We need the front cover of a busway plug, a switch box for dry rooms. It opens 110° for fuse changes. Positions are from the box's centre, y toward the latch. The flat rim is 440 wide and runs from y −240.5 to 241.5; ears near the latch make it 445.8 wide. Two hinge tabs of 1.5 mm sheet, 15 wide, at x ±161, curl with 3.25 inside radius about an axis at y −245.25, 12.75 below the rim. The latch head, 3 thick, stands at y 237.35, x −3 to 17; its nose reaches x 27, and it swings 11 toward −x. A screwdriver must reach the interlock catch at (166, 20). Underneath sit stay brackets at x ±189 to ±215, y −118, a catch bracket at (189, 129) and an earth stud at (80, −189). The handle sweeps past at y 249. Allow for 60 N at the free edge, and 1,200 covers a year.

Four straight bends make this cover, so it is laser cut from 1.5 mm DC01 steel and bent without a die of its own. It is powder coated after its brackets are welded on.

The outside is 450 x 492 mm. That leaves 0.6 mm at each ear to centre it, and 3 mm to the sweeping handle. The lips are 17 mm deep, so they overlap the box by 15.5 mm and stiffen all four edges.

The hinge needs no pin. A slot 16.2 x 2.8 mm in the end lip leaves a bar 5.5 mm high below it, and the tab curls round that bar. The bar's corners lie 2.85 mm from its centre, so it turns freely inside the 3.25 mm radius.

The latch slot runs from x −18 to 20. The nose overhangs its end by 7 mm when shut, and clears it once the latch has swung 11 mm. The slot's long edge lies only 1.65 mm from the start of the end lip's bend, where 1.5 mm sheet wants about 4.5 mm (twice the sheet plus the 1.5 mm bend radius), so bending would pull a slot cut in the flat blank out of shape. This slot is therefore laser cut after the lips are bent, from the outside and to the size drawn, and before the brackets are welded on. The beam passes 3.15 mm inside the end lip. This costs each cover a second setup on the laser, where it stands on its lips and is located by them. The release slot, 9 x 4 mm, admits a screwdriver but no finger.

CAD program (OpenSCAD, mm):

```openscad
// Cover.

$fn = 96;

SHEET = 1.5;
PLATE = 3;
LENGTH = 478;
END = LENGTH / 2;
COVER_W = 450;
COVER_L = 492;
LIP = 17;
HINGE_X = 161;
HINGE_W = 15;
HINGE_BAR = 5.5;
RELEASE_X = 166;
RELEASE_Y = 20;
PLAY = 0.3;
SHOULDER = PLATE + PLAY;
LEVER_Y = END - SHOULDER / 2;
LATCH_HEAD_X = 7;

x = COVER_W / 2;
y = COVER_L / 2;
short = 2 * SHEET + PLAY;
eps = 0.01;

// A filled arch, its two top corners rounded by r.
module arch(width, top, bottom, r) {
    hull() {
        for (side = [-1, 1])
            translate([side * (width / 2 - r), top - r])
                circle(r);
        translate([-width / 2, bottom])
            square([width, 1]);
    }
}

// A strip with a lip bent down at both ends, inside radius SHEET, centred across its width.
module bent(length, width) {
    linear_extrude(width, center = true)
        difference() {
            arch(length, 0, -LIP, 2 * SHEET);
            arch(length - 2 * SHEET, -SHEET, -LIP - eps, SHEET);
        }
}

module rounded_rectangle(size, r) {
    offset(r = r)
        square([size[0] - 2 * r, size[1] - 2 * r], center = true);
}

module slot(length, width) {
    hull()
        for (side = [-1, 1])
            translate([0, side * (length - width) / 2])
                circle(d = width);
}

difference() {
    union() {
        rotate([90, 0, 0])
            bent(COVER_W, 2 * (y - short));
        rotate([90, 0, 90])
            bent(COVER_L, 2 * (x - short));

        // the lips run on to close the corners
        translate([0, 0, -LIP])
            linear_extrude(LIP - 2.5 * SHEET) {
                for (side = [-1, 1]) {
                    translate([side * (COVER_W - SHEET) / 2, 0])
                        square([SHEET, COVER_L - 2 * SHEET - 1], center = true);
                    translate([0, side * (COVER_L - SHEET) / 2])
                        square([COVER_W - SHEET, SHEET], center = true);
                }
            }
    }

    translate([0, 0, -SHEET - eps])
        linear_extrude(SHEET + 2 * eps) {
            translate([LATCH_HEAD_X - 6, LEVER_Y + 0.5])
                rounded_rectangle([38, 7], 1); // room for the latch's head to swing; cut after the lips are bent
            translate([RELEASE_X, RELEASE_Y])
                slot(9, 4);
        }

    for (at = [-HINGE_X, HINGE_X])
        translate([at - (HINGE_W + 1.2) / 2, -y - eps, HINGE_BAR - LIP])
            cube([HINGE_W + 1.2, SHEET + 2 * eps, 2.8]);
}
```
